Two of these arms, one on each side, raise the camera of a pipe crawler. Measure from the lift axis, along the line to the far pivot and above it toward the arm's back.
- Lift shaft: a 9.92 mm square, 5.7 mm long, in line with the arm; a washer clamps the arm on it.
- Camera carrier: pivot at 280; a plastic bush of 11 mm outside diameter, with 6.4 mm of room for the arm.
- Gas spring: an M4 screw at 248, 4 above.
- Web between both arms: it lies on their backs, 23 above the line as far as 100, then straight to 9 above at 280. M3 screws at 18, 139 and 262.
- Keep-out: with the lift down, a link passes 15 below the line from 120 to 250.

One arm may carry the whole 23 N m. Sewage, grit, hands. 400 a year.

A flat arm with openings suits the laser. I cut it from 6 mm plate of 6061-T6, which stands 0.3 mm proud of the shaft's square so that the washer clamps it. The square is broached, the pivot bore reamed and the small holes drilled in a jig. It is anodised black after both faces have been chamfered 0.8 mm for the hands.

Bending grows toward the shaft, so the hub has a radius of 23 mm and the tip 9 mm. Beyond the first 100 mm the arm is about 18 mm deep, with three 10 mm slots in its middle, where metal does least. At the first slot the moment is 23 × 179 / 280 = 14.7 N m and the section modulus 6 × (18³ − 10³) / (6 × 18) = 268 mm³: 55 MPa, and about 35 more as the strips beside it bend. The window nearer the hub sees more, as its strips are as thin but twice as long, and not parallel. Worked as a frame, its upper strip is pulled by about 910 N and bent by about 1.7 N m at the end away from the hub: 910 / 24 + 1700 / 16 = 144 MPa. Yield is about 276, nearly twice that. The back edge is straight in two lengths, so the web lies flat on its M3 taps.

The model, in CadQuery:

```python
"""Lift arm."""

import math
import cadquery as cq

PITCH = {3: 0.5}
EDGE_BEVEL = 0.8  # on the outline and openings of both faces
LIFT_L = 280
ARM_T = 6
ARM_HUB_R = 23
ARM_TIP_R = 9
ARM_KNEE = 100
ARM_SQUARE = 10
WEB_SCREWS = (18, 139, 262)
ARM_TAPER = math.degrees(math.atan2(ARM_HUB_R - ARM_TIP_R, LIFT_L - ARM_KNEE))
SPRING_ON_ARM = (248, 4)


def point_of(d, angle=140):
    """Height of a drill's point."""
    return d / 2 / math.tan(math.radians(angle / 2))


def tapped(d, depth):
    """Threads at their major diameter; a blind one has its tapping hole below it."""
    core, below = round(d - PITCH[d], 1), round(depth + 1.5 * PITCH[d] + 0.1, 2)
    return (
        cq.Workplane("XY")
        .polyline([
            (0, 0),
            (d / 2, 0),
            (d / 2, -depth),
            (core / 2, -depth),
            (core / 2, -below),
            (0, -below - point_of(core)),
        ])
        .close()
        .revolve(360, (0, 0), (0, 1))
    )


def arm_back(u):
    """Height of the arm's back edge over its pivot line."""
    return ARM_HUB_R - max(u - ARM_KNEE, 0) * math.tan(math.radians(ARM_TAPER))


def middle(u):
    return u, arm_back(u) - ARM_TIP_R


points = [
    (0, ARM_HUB_R),
    (0, 0),
    (8.5, -21.4),
    (72, 4),
    (ARM_KNEE + 8, arm_back(ARM_KNEE + 8) - 2 * ARM_TIP_R),
    (LIFT_L, -ARM_TIP_R),
    (LIFT_L, ARM_TIP_R),
    (ARM_KNEE, ARM_HUB_R),
]
side = (
    cq.Sketch()
    .polygon([*points, points[0]])
    .vertices(cq.selectors.NearestToPointSelector((72, 4, 0)))
    .fillet(60)
    .reset()
    .circle(ARM_HUB_R)
    .push([(LIFT_L, 0)])
    .circle(ARM_TIP_R)
    .reset()
    .clean()
)
arm = cq.Workplane("XY").placeSketch(side).extrude(ARM_T)

for u0, u1 in ((101, 128), (151, 182), (204, 235)):
    length = (u1 - u0) / math.cos(math.radians(ARM_TAPER)) + 10
    arm = arm.cut(
        cq.Workplane("XY")
        .pushPoints([middle((u0 + u1) / 2)])
        .slot2D(length, 10, -ARM_TAPER)
        .extrude(ARM_T)
    )

window = (
    cq.Workplane("XY")
    .polyline([(27, -5), (86, 11), (86, 19), (27, 18)])
    .close()
    .extrude(ARM_T)
    .edges("|Z and <X")
    .fillet(8)
    .edges("|Z and >X")
    .fillet(4.2)
)
arm = arm.cut(window).faces("|Z").edges().chamfer(EDGE_BEVEL)

arm = (
    arm.faces(">Z")
    .workplane(origin=(0, 0, ARM_T))
    .rect(ARM_SQUARE, ARM_SQUARE)
    .cutThruAll()
    .pushPoints([(LIFT_L, 0)])
    .hole(11)
    .pushPoints([SPRING_ON_ARM, middle(193)])
    .hole(4.2)
)

for u in WEB_SCREWS:
    lean = ARM_TAPER if u > ARM_KNEE else 0
    arm = arm.cut(
        tapped(3, 7.5)
        .rotate((0, 0, 0), (0, 0, 1), -lean)
        .translate((u, arm_back(u), ARM_T / 2))
    )

result = arm
```
